The fixed end of a small drag chain, which carries a drain hose, has to be supported beside a steel arm.

1. The arm's face is upright and has two M8 threads, 40 mm apart in a level line.
2. The chain's end link is 60 mm wide and 44 mm high. Its middle runs 48 mm out from the arm's face, and its underside lies 34 mm below the M8 line.
3. The link is held from below by two M6 threads, 30 mm apart across the chain. They lie 5 mm behind the front M8 thread.
4. The chain leaves forwards. Its first moving joint is 23.5 mm ahead of the M6 threads and must stay free.
5. Chain and hose are light, but allow a 500 N knock downwards.
6. Outdoors, in rain and mud. 40 a year.

An angle bracket meets this with one bend: an upright against the arm and a shelf under the chain. It is 6 mm S235, laser-cut, bent, drilled and then painted against rust; the load does not call for a stronger steel.

The bracket is 70 mm long. Its front edge stops 20 mm ahead of the M6 screws, short of the first moving joint. The shelf reaches 78 mm from the arm, to the chain's outer edge.

The upright stands beside the chain. With a 9 mm inner bend radius, the link still clears the bend by 3 mm, and low M8 heads fit between upright and chain. The weakest line is through the two 9 mm holes: 500 N × 45 mm / (52 × 6² / 6) = 72 MPa.

The part in CadQuery (millimetres):

```python
"""Small tray, drawn in the arm's own frame, which tilts with it: x (u) runs to the rear and z (w) up.

The arm's face is at y = -372, with the chain on its -y side; the M8 line is at z = -111.1, and the M6 screws are at x = 361.9.
"""

from math import cos, radians, sin
import cadquery as cq

NEAR, FAR = -1, 1  # toward -y and toward +y
SIDES = (NEAR, FAR)
CLEAR = {3: 3.4, 4: 4.5, 5: 5.5, 6: 6.6, 8: 9, 10: 11, 12: 13.5, 16: 17.5, 20: 22}  # ISO 273 medium
PLATE = 10
BEAM_Y = 342
RAIL_W = 10  # with RAIL_H, it sets the height of the chain's moving end
FORK = 40
RAIL_H = 130
RAIL_TOP = RAIL_W + RAIL_H / 2
SMALL = (47, 44, 60, 4, 12)
END_SCREWS, TRAY_T = 30, 6
SMALL_Y, SMALL_END = -420, (1030, RAIL_TOP + TRAY_T + SMALL[1] / 2)
SMALL_SAG = (0, 1, 1, 1, 0, 0, 0, 0, 1, 1, 2, 4, 7, 11, 17, 26, 34, 37, 37)  # the bend at each pivot, from the moving end


def chain_path(end, heading, turns, pitch):
    """Pivots (u, w) and headings of a drag chain's links, from its fixed end to the moving one at end."""
    headings = [heading]
    for turn in turns:
        headings = [headings[0] - turn] + headings
    pivots = [end]
    for a in reversed(headings):
        u, w = pivots[0]
        pivots = [(u - pitch * cos(radians(a)), w - pitch * sin(radians(a)))] + pivots
    return pivots, headings


SMALL_PIVOTS = chain_path(SMALL_END, 0, [-a for a in SMALL_SAG], SMALL[0])[0]
SMALL_TRAY_W = SMALL_PIVOTS[0][1] - SMALL[1] / 2
SMALL_FIX_U = SMALL_PIVOTS[0][0] - SMALL[0] / 2
ARM_OUT, TRAY_SCREWS = BEAM_Y + FORK / 2 + PLATE, [(SMALL_FIX_U + u, SMALL_TRAY_W + 34) for u in (-5, 35)]


def make_small_tray():
    t = TRAY_T
    inner = 9  # bend radius inside the sheet
    outer = inner + t
    top, edge = SMALL_TRAY_W + 48, SMALL_Y - SMALL[2] / 2
    return (
        cq.Workplane("YZ", origin=(SMALL_FIX_U - 20, 0, 0))
        .moveTo(-ARM_OUT, top)
        .lineTo(-ARM_OUT, SMALL_TRAY_W - t + outer)
        .tangentArcPoint((-outer, -outer))
        .lineTo(edge, SMALL_TRAY_W - t)
        .lineTo(edge, SMALL_TRAY_W)
        .lineTo(-ARM_OUT - t - inner, SMALL_TRAY_W)
        .tangentArcPoint((inner, inner))
        .lineTo(-ARM_OUT - t, top)
        .close()
        .extrude(70)
        # M6 screws of the chain's end
        .copyWorkplane(cq.Workplane("XY", origin=(0, 0, SMALL_TRAY_W)))
        .pushPoints([(SMALL_FIX_U, SMALL_Y + s * END_SCREWS / 2) for s in SIDES])
        .hole(CLEAR[6], t)
        # M8 screws into the arm
        .copyWorkplane(cq.Workplane("XZ", origin=(0, -ARM_OUT - t, 0)))
        .pushPoints(TRAY_SCREWS)
        .hole(CLEAR[8], t)
    )


result = make_small_tray()
```
